Below each rotor of a crop sprayer hangs a rod with a small motorised spray head. This part links them and closes the head's motor chamber.

From the rod's shoulder downward:
- the rod is 16 mm outside with a 10 mm bore, and ends in an M14 x 1 thread 10 mm long;
- the head's housing begins 20 mm down. Its rim is 47 mm wide, its bore 35 mm, with four M2.5 threads on a 42 mm circle;
- a 6 mm hose and a thin cable leave the rod's bore. The hose must bend to a nipple 13.7 mm off centre, whose top is 40 mm down.

The head weighs under 0.2 kg. The joint must keep out pesticide and wash water, and come apart for service. Crops brush against it. We need 1,600 a year.

Everything here is round about one axis, so it is turned from 6061-T6 bar, with four screw holes drilled in a jig, and anodised.

The top has an M14 x 1 thread 8 mm long. Below it the inside opens as a cone, from 20 to 30 mm, which gives the hose room to swing out to its nipple. The outside follows, from 20 mm at the rod to 36 mm, so crop slides off and the wall stays at least 2.7 mm thick.

A 3 mm flange, 47 mm wide like the housing's rim, takes the M2.5 screws. Under it a spigot of 34.94 mm centres the part in the 35 mm bore. A groove 32.6 mm in diameter holds an O-ring of 1.5 mm cord. The gap is 1.2 mm, so the ring is squeezed by 20%. Behind the groove 1.3 mm of wall remains, but the spigot only locates and seals. The thinnest place is the flange outside each screw hole: 1.05 mm, and 0.55 mm at the bevelled top edge. The screws press it onto the housing's rim and hardly load it sideways.

The O-ring does not guard the thread at the rod. That is set with medium-strength threadlocker, over an activator because of the anodising, which fills the thread against water and keeps it from working loose. For service the head comes off at its four screws.

The model, in build123d:

```python
"""Atomizer cone, upright: the rod's shoulder is at z = -240, the housing's rim at z = -260."""

import math
from collections import namedtuple
from build123d import *

CLEAR = {2.5: 2.9, 3: 3.4, 4: 4.5, 5: 5.5, 6: 6.6, 8: 9}
PITCH = {2.5: 0.45, 3: 0.5, 4: 0.7, 5: 0.8, 6: 1, 8: 1.25}
ROD_END = -240
ROD_THREADS = (16, 14)
CONE_D = 47
CONE_FLANGE_Z = -257
HEAD_TOP = -260
HEAD_SPIGOT = 5
CONE_BORE = 30
CONE_BOLT_R = 21
HEAD_BORE = 35
SEAL_GROOVE_D = 32.6
SEAL_GROOVE_W = 2
SEAL_Z = -262.5
Z = Vector(0, 0, 1)
UP = (Align.CENTER, Align.CENTER, Align.MIN)
BOTH = (-1, 1)
Bore = namedtuple("Bore", "at along d depth kind past", defaults=("plain", 0))


def sin(a):
    return math.sin(math.radians(a))


def cos(a):
    return math.cos(math.radians(a))


def four(x, y):
    return [(i * x, j * y) for i in BOTH for j in BOTH]


def facing(at, way):
    """A place whose z points along way."""
    return Plane(origin=at, z_dir=way).location


def outline(points, plane=Plane.XY, radius=0):
    turn = sum(a[0] * b[1] - b[0] * a[1] for a, b in zip(points, points[1:] + points[:1]))
    with BuildSketch(plane) as sketch:
        Polygon(*(points if turn > 0 else points[::-1]), align=None)
        if radius:
            fillet(sketch.vertices(), radius)
    return sketch.sketch


def spin(profile, mode=Mode.ADD):
    """Revolves (radius, z) points about z."""
    revolve(outline(profile, Plane.XZ).faces(), Axis.Z, mode=mode)


def rod(at, along, d, length, mode=Mode.ADD):
    with Locations(facing(at, along)):
        Cylinder(d / 2, length, align=UP, mode=mode)


def drill(bores):
    for b in bores:
        rod(b.at, b.along, b.d, b.depth, Mode.SUBTRACT)
        if b.past:
            rod(b.at, b.along, b.d - PITCH[b.d], b.depth + b.past, Mode.SUBTRACT)


CONE_BOLTS = four(CONE_BOLT_R * cos(45), CONE_BOLT_R * sin(45))


def cone_profile():
    r, spigot, low, tapped = CONE_D / 2, HEAD_BORE / 2 - 0.03, HEAD_TOP - HEAD_SPIGOT, ROD_THREADS[1] / 2
    top = [(10, ROD_END), (18, CONE_FLANGE_Z), (r - 0.5, CONE_FLANGE_Z), (r, CONE_FLANGE_Z - 0.5)]
    outside = [(r, HEAD_TOP), (spigot, HEAD_TOP), (spigot, low + 0.5), (spigot - 0.3, low)]
    inside = [(CONE_BORE / 2, low), (CONE_BORE / 2, CONE_FLANGE_Z), (tapped + 3, ROD_END - 8), (tapped, ROD_END - 8), (tapped, ROD_END)]
    return top, outside, inside


def cone_holes():
    return [Bore((x, y, CONE_FLANGE_Z), -Z, CLEAR[2.5], CONE_FLANGE_Z - HEAD_TOP) for x, y in CONE_BOLTS]


def sleeve(d, bore, length, edge=0):
    with BuildPart() as part:
        Cylinder(d / 2, length, align=UP)
        if edge:
            chamfer(part.edges().filter_by(GeomType.CIRCLE), edge)
        if bore:
            Hole(bore / 2)
    return part.part


with BuildPart() as part:
    spin(sum(cone_profile(), []))
    with Locations((0, 0, SEAL_Z)):
        add(sleeve(HEAD_BORE, SEAL_GROOVE_D, SEAL_GROOVE_W).moved(Pos(0, 0, -SEAL_GROOVE_W / 2)), mode=Mode.SUBTRACT)
    drill(cone_holes())

result = part.part
```
